A pipe crawler has a spot lamp on each side of its camera. This part is the lamp's barrel; it stands on an arm and must stay dry inside under 3 m of sewage.

Measured forward from the arm's face, on the lamp's axis:

- Arm: 38 mm wide, with a 9 mm wire hole in the middle, an O-ring groove from 17.4 to 21.6 mm diameter and M3 screws from behind, 14 mm to each side.
- LED board: 28 mm diameter, wires at its centre, two M2 screws 9.5 to each side and 5.5 off centre. With its lens it is 9.9 mm high and 28.6 mm across.
- Glass: 32.6 × 4 mm on a 30 × 1.5 O-ring that is squeezed to 1.15 mm. A ring with an M34 × 1 thread and a nose 7.9 mm long presses it down; its flange is 38 mm across.

The LEDs give off about 4 W. 200 bodies a year.

Heat and water both favour one solid piece, so I turn the barrel from 6061 bar, 38 mm across to match arm and ring, then drill it and anodise it.

The board screws onto a floor 8 mm thick that carries its heat into the wall and back to the arm. Three grooves, 2.5 mm wide and 1.5 mm deep, add about 1,000 mm² to the barrel's 4,700. Whether that is enough in still air must be tested.

The lengths stack up from the floor, 17 mm from the arm. The glass's O-ring lies on a ledge at 26 mm, so the squeezed ring holds the glass 0.25 mm clear of the lens. Glass and nose bring the rim to 39 mm. The M34 thread leaves 2 mm of wall. The thinnest place is 1.1 mm, between the front groove and the outer corner of the ledge; 3 m of sewage, 0.03 MPa, stress it by under 1 MPa.

A 14 mm well in the back gives the wires room and stays inside the arm's O-ring. The two M3 threads lie outside that ring and are blind.

The model, in CadQuery:

```python
"""Lamp body."""

import cadquery as cq

PITCH = {2: 0.4, 2.5: 0.45, 3: 0.5, 4: 0.7, 5: 0.8, 6: 1, 8: 1.25, 10: 1.5}
CORE = {2: 1.6, 2.5: 2.05, 3: 2.5, 4: 3.3, 5: 4.2, 6: 5, 8: 6.8, 10: 8.5}
SPOT_HOLES = [(-9.5, -5.5), (9.5, -5.5)]
LAMP_D = 38
LAMP_L = 39
LAMP_FLOOR = 17
LAMP_LEDGE = 26
LAMP_WELL = 9


def holes(points, z, way, d, depth):
    """Holes that enter at height z; way is 1 for up, -1 for down."""
    return cq.Workplane("XY", origin=(0, 0, z)).pushPoints(points).circle(d / 2).extrude(way * depth)


def tapped(points, z, way, m, depth):
    """Blind threads, with the tap drill's run-out."""
    drill = depth + round(1.6 * PITCH[m] + 0.05, 1)
    return holes(points, z, way, m, depth).union(holes(points, z, way, CORE[m], drill))


r = LAMP_D / 2
body = (
    cq.Workplane("XZ")
    .polyline([
        (0, LAMP_WELL), (7, LAMP_WELL), (7, 0), (r, 0), (r, LAMP_L), (17, LAMP_L),
        (17, LAMP_L - 10), (16.45, LAMP_L - 10), (16.45, LAMP_LEDGE), (14.5, LAMP_LEDGE),
        (14.5, LAMP_FLOOR), (0, LAMP_FLOOR),
    ])
    .close()
    .revolve(360, (0, 0, 0), (0, 1, 0))
)

for z in (10.5, 17.5, 24.5):  # cooling grooves
    groove = (
        cq.Workplane("XY", origin=(0, 0, z - 1.25))
        .circle(r + 1)
        .circle(r - 1.5)
        .extrude(2.5)
    )
    body = body.cut(groove)

# Two threads and the wire hole behind a lamp board.
body = body.cut(tapped(SPOT_HOLES, LAMP_FLOOR, -1, 2, 4.2))
body = body.cut(holes([(0, 0)], LAMP_FLOOR, -1, 5.8, LAMP_FLOOR - LAMP_WELL))

body = body.cut(tapped([(k * 14, 0) for k in (-1, 1)], 0, 1, 3, 9))

result = body
```
